The middle of a servo motor's frame holds the wound stator, joins two end shields and sheds 140 W into still 40 °C air, under coolant spray. Lengths run from its front face; angles are seen from the rear, 90° on top.

- 177 mm long, within 140 mm square.
- Stator: 125.2 mm across, from 31 to 111, keyway 4.3 wide on top. Hold it against 30 N m up to 105 °C.
- Shield spigots: 124.98 mm, 7 long, both ends.
- M6 shield screws on a 142.5 circle: front 60, 120, 240, 300°; rear 30, 150, 210, 330°. On the same circle a 4 mm dowel, 7 deep, sets the rear shield at 300°.
- 12 mm clear round the axes of mounting bolts on a 165 circle at 45° and every 90°.
- Connector foot on top, centred at 149.5: 26 mm lead passage, 29 x 1.5 O-ring, four M4 screws 15.5 ahead and behind. The front pair is upright at ±15.5; the rear pair crosses the face at ±12.6, leaning 20° outward.
- Rating plate on top, 74 long and 40 wide, centred at 52 and 5.5 to the right seen from the rear, on two 2 x 5 pins 69 apart lengthwise.
- 3,000 a year.

The section is constant along the length, so an aluminium extrusion is sawn, bored and drilled. 6063-T6 conducts heat well, and 24 grooves, 3 mm wide and deep, add about a sixth to the outline. Painted, its 0.1 m² gives still air about 15 W/m²K, or 100 W at 105 °C. The other 40 W must leave through the shields and the machine, so the motor needs a metal mount.

The bore is 125 H7, 0.2 mm under the stator. Stretch is 0.2/125, or 112 MPa as a mean round the wall if the stator does not give. The edges of the pin holes on top that lie over the stator see about three times that, past the alloy's yield of some 200 MPa, but only locally, and the load changes only as the motor warms and cools. Heated to 200 °C the bore opens 0.5 mm, and the stack drops in against a 1.5 mm shoulder at 111. Aluminium outgrows steel by 0.0014 mm/K, so at 105 °C at least 0.04 mm of grip remains, even at the top of the bore's tolerance. Two 4 x 8 pins on top, at 49 and 79, set the stator's keyway. Their holes pass through the wall, so the pins are pressed in with sealant to keep coolant out.

The corners are hollowed to 46 mm from the centre planes, which leaves 12.3 mm from each mounting bolt's axis. The wall is still 6.7 mm there and 7 mm at mid-side. The connector foot's screw holes are blind, so they open no path for coolant.

The model, in CadQuery:

```python
"""Housing. z runs from its front face to the rear, and y up. Names that end in _AT are stations from the motor's mounting face, FLANGE_T ahead of that face. The elbow is the connector whose foot stands on top."""

import math
import cadquery as cq

PITCH = {2.5: 0.45, 3: 0.5, 4: 0.7, 6: 1.0, 8: 1.25, 10: 1.0}  # coarse, but for M10 x 1
DRILL_POINT = 118
LEAD = 0.5  # lead-in chamfers
FLANGE_T = 17
TIE_PCD, TIE_ANGLES, SPARE_ANGLES = 142.5, (60, 120, 240, 300), (30, 150, 210, 330)
TIE_DEPTH = 18
SPIGOT_L = 7
REBATE_DEPTH = 1.15
HOUSING, HOUSING_L, ARM, COVE_R = 139, 177, 92, 10
FIN_FIRST, FIN_PITCH, FIN_GAP, FIN_DEPTH, FIN_R, FINS = 30, 6, 3, 3, 1.2, 3
STATOR_D = 125
RAW_BORE = 122
REAR_TIE_ANGLES = SPARE_ANGLES  # at the sides, where a key passes the connectors on top
ELBOW_AT, LEAD_HOLE = 166.5, 26
FOOT_RING_D, FOOT_GROOVE_W = 29, 2  # an O-ring seals the elbow, so that its foot stands on bare metal and is earthed
PLATE_AT = 69
PLATE_OFF = 5.5
PIN_SPAN = 69
PIN_D = 2
PIN_DEPTH = 5.2
DOWEL_D = 4
DOWEL_DEPTH = 8
DOWEL_ANGLE = 300
SHEET, SHEETS, STACK_AT = 0.5, 160, 48
STACK = SHEET * SHEETS
STATOR_PIN_L = 8
STATOR_PINS_AT = (66, 96)
FOOT_T = 8
FOOT_SPAN = 31
FOOT_TILT = 20
FOOT_DEPTHS = (7.1, 6.7)
FOOT_SPARE = 1.1


def polar(r, angle, z=0):
    return (r * math.cos(math.radians(angle)), r * math.sin(math.radians(angle)), z)


def turned(*corners):
    """A round piece about z, from half its section through corners (radius, z)."""
    return cq.Workplane("XZ").polyline(corners).close().revolve(360, (0, 0, 0), (0, 1, 0))


def point_of(d):
    return d / 2 / math.tan(math.radians(DRILL_POINT / 2))


def drilled(d, depth):
    """A blind hole down from z = 0, with the drill's point."""
    return turned((0, 0), (d / 2, 0), (d / 2, -depth), (0, -depth - point_of(d))).val()


def core_of(d):
    return round(d - PITCH[d] + 0.001, 2 if d < 3 else 1)


def tapped(d, depth, spare):
    """A blind tapped hole down from z = 0, its core drilled deeper by spare."""
    core, end = core_of(d), depth + spare
    return turned((0, 0), (d / 2, 0), (d / 2, -depth), (core / 2, -depth), (core / 2, -end), (0, -end - point_of(core))).val()


def four_ways(eighth):
    """The corners of a figure with four like sides, from those between its x axis and its diagonal, the last on the diagonal."""
    quarter = eighth + [(y, x) for x, y in eighth[-2::-1]]
    return [(x * cos - y * sin, x * sin + y * cos) for cos, sin in ((1, 0), (0, 1), (-1, 0), (0, -1)) for x, y in quarter]


def housing_corners():
    """The extruded profile: a flat band between three grooves a side, and hollowed corners for the mounting bolts."""
    top, floor, corners = HOUSING / 2, HOUSING / 2 - FIN_DEPTH, []
    for k in range(FINS):
        low, high = FIN_FIRST + k * FIN_PITCH - FIN_GAP / 2, FIN_FIRST + k * FIN_PITCH + FIN_GAP / 2
        corners += [(top, low), (floor, low), (floor, high), (top, high)]
    return four_ways(corners + [(top, ARM / 2), (ARM / 2, ARM / 2)])


def on_diagonal(edge):
    center = edge.Center()
    return abs(abs(center.x) - abs(center.y)) < 1e-4


def on_top(station):
    """A plane on the housing's top band: z up, y to the rear."""
    return cq.Plane(origin=(0, HOUSING / 2, station), xDir=(-1, 0, 0), normal=(0, 1, 0))


def foot_holes():
    """Mouth and depth of the blind threads for the elbow's screws, on the top band. The rear pair leans out, for a straight driver to pass the neck, and starts a little above the band."""
    front, rear, above = *FOOT_DEPTHS, 0.8
    lean = FOOT_T * math.tan(math.radians(FOOT_TILT))
    foot = cq.Location(on_top(ELBOW_AT - FLANGE_T))
    holes = []
    for side in (-1, 1):
        holes.append((foot * cq.Location((side * FOOT_SPAN / 2, -FOOT_SPAN / 2, 0)), front))
        leaning = cq.Location((side * (FOOT_SPAN / 2 - lean), FOOT_SPAN / 2, 0), (0, 1, 0), side * FOOT_TILT)
        holes.append((foot * leaning * cq.Location((0, 0, above)), rear + above))
    return holes


# The extruded profile
housing = (
    cq.Workplane("XY")
    .polyline(housing_corners())
    .close()
    .extrude(HOUSING_L)
    .edges("|Z")
    .filter(lambda e: not on_diagonal(e))
    .fillet(FIN_R)
    .edges("|Z")
    .filter(on_diagonal)
    .fillet(COVE_R)
)

# Stator bore and rear register
bore, raw = STATOR_D / 2, RAW_BORE / 2
shoulder, register = STACK_AT + STACK - FLANGE_T, HOUSING_L - SPIGOT_L - 1
housing = housing.cut(
    turned(
        (0, 0),
        (bore + LEAD, 0),
        (bore, 1),
        (bore, shoulder),
        (raw, shoulder),
        (raw, register),
        (bore, register),
        (bore, HOUSING_L - 1),
        (bore + LEAD, HOUSING_L),
        (0, HOUSING_L),
    )
)

# Tie screws and dowel
tie = tapped(6, TIE_DEPTH, 2 * PITCH[6])
for angle in TIE_ANGLES:
    housing = housing.cut(tie.moved(cq.Location(polar(TIE_PCD / 2, angle), (1, 0, 0), 180)))
for angle in REAR_TIE_ANGLES:
    housing = housing.cut(tie.moved(cq.Location(polar(TIE_PCD / 2, angle, HOUSING_L))))
housing = housing.cut(drilled(DOWEL_D, DOWEL_DEPTH).moved(cq.Location(polar(TIE_PCD / 2, DOWEL_ANGLE, HOUSING_L))))

# The elbow's lead hole, O-ring groove and screws
elbow = cq.Workplane(on_top(ELBOW_AT - FLANGE_T))
housing = housing.copyWorkplane(elbow).cskHole(LEAD_HOLE, LEAD_HOLE + 2 * LEAD, 90, HOUSING / 4)
housing = housing.cut(elbow.circle(FOOT_RING_D / 2 + FOOT_GROOVE_W).circle(FOOT_RING_D / 2).extrude(-REBATE_DEPTH))
for place, depth in foot_holes():
    housing = housing.cut(tapped(4, depth, FOOT_SPARE).moved(place))

# Stator pins
for station in STATOR_PINS_AT:
    housing = housing.cut(cq.Workplane(on_top(station - FLANGE_T)).circle(DOWEL_D / 2).extrude(-STATOR_PIN_L))

# The plate's pins
for side in (-1, 1):
    place = cq.Location(on_top(PLATE_AT - FLANGE_T)) * cq.Location((-PLATE_OFF, side * PIN_SPAN / 2, 0))
    housing = housing.cut(drilled(PIN_D, PIN_DEPTH).moved(place))

result = housing
```
